The foam float on top of a small inspection ROV needs a tough, bright cover against quay walls, sun and salt water, fit for 15.3 bar; 300 a year. The float is boat shaped, 226 mm long and 94 mm wide, and above its seam the foam is set in by 1.1 mm, rises 13.4 mm with sides leaning in by 3 degrees, and has a top edge rounded to 5.4 mm. Measured aft from the bow's tip on the centre line, a thruster duct, whose rounded lip ends 30.7 mm from its centre, opens at 97 mm, and a 17.5 mm recess for the float's screw and 15 mm washer lies at 138 mm; both must stay open.

A shallow shell of this size suits vacuum forming: at this volume one plug is tool enough, and the sides already lean by 3 degrees for release. ASA keeps its colour and toughness in the sun.

The sheet is 1.5 mm thick. Its inside follows the foam with 0.1 mm for glue, so the foam backs it everywhere and the sea finds no hollow to crush. Its outside is drawn 0.5 mm proud of the float below the seam and is 15 mm high, with a top edge of 7 mm radius. Forming thins the sides: with 30 mm of sheet between plug and clamp, to about 1.5 x 30 / (30 + 15) = 1 mm. There the outside comes out about flush with the float, which does no harm, since the inside still follows the foam.

Two openings are routed after trimming. The one over the duct is 60 mm across: the sheet covers all the flat foam, reaches 0.7 mm over the lip and leaves the rest of the rounding free to lead water in. The other is 17.6 mm across, and the screw's washer passes through it to bear inside the recess, not on the thin sheet.

CAD program (CadQuery, mm):

```python
"""Float cap. y runs aft, with the tip of the float's bow at y = -5; z runs up, with the seam at z = 100."""

from math import sqrt
import cadquery as cq

VERTICAL_Y = 92
POST_Y = 133
FLOAT_NOSE_Y = -5
FLOAT_NOSE_R = 20
FLOAT_STERN_R = 39
FLOAT_BEAM_Y = 124
FLOAT_HALF_W = 47
FLOAT_SEAM_H = 100
FLOAT_TOP_H = 115
FLOAT_EDGE_R = 7
CAP_T = 1.5
CAP_PROUD = 0.5
DUCT_D = 53
DUCT_LIP_R = 4
RECESS_D = 17


def float_plan(grow=0.0):
    """The float seen from above, grown by so much all round."""
    nose_y = FLOAT_NOSE_Y + FLOAT_NOSE_R
    flank_r = ((FLOAT_BEAM_Y - nose_y) ** 2 / (FLOAT_HALF_W - FLOAT_NOSE_R) + FLOAT_HALF_W + FLOAT_NOSE_R) / 2
    stern_y = FLOAT_BEAM_Y + sqrt((flank_r - FLOAT_STERN_R) ** 2 - (flank_r - FLOAT_HALF_W) ** 2)
    centre = cq.Vector(FLOAT_HALF_W - flank_r, FLOAT_BEAM_Y)
    bow, quarter = (
        centre + (cq.Vector(0, y) - centre).normalized() * (flank_r + grow) for y in (nose_y, stern_y)
    )
    half_w = FLOAT_HALF_W + grow
    return (
        cq.Workplane("XY", origin=(0, 0, FLOAT_SEAM_H))
        .moveTo(-bow.x, bow.y)
        .threePointArc((0, FLOAT_NOSE_Y - grow), (bow.x, bow.y))
        .threePointArc((half_w, FLOAT_BEAM_Y), (quarter.x, quarter.y))
        .threePointArc((0, stern_y + FLOAT_STERN_R + grow), (-quarter.x, quarter.y))
        .threePointArc((-half_w, FLOAT_BEAM_Y), (-bow.x, bow.y))
        .close()
    )


def float_crown(inset):
    """The float above its seam, so far inside the cap's outer face."""
    return (
        float_plan(CAP_PROUD - inset)
        .extrude(FLOAT_TOP_H - FLOAT_SEAM_H - inset, taper=3)
        .edges(">Z")
        .fillet(FLOAT_EDGE_R - inset)
    )


cap = float_crown(0).cut(float_crown(CAP_T))
for y, radius in ((VERTICAL_Y, DUCT_D / 2 + DUCT_LIP_R - 0.5), (POST_Y, RECESS_D / 2 + 0.3)):
    opening = cq.Workplane("XY", origin=(0, y, FLOAT_TOP_H)).circle(radius).extrude(1.5 * CAP_T, both=True)
    cap = cap.cut(opening)

result = cap
```
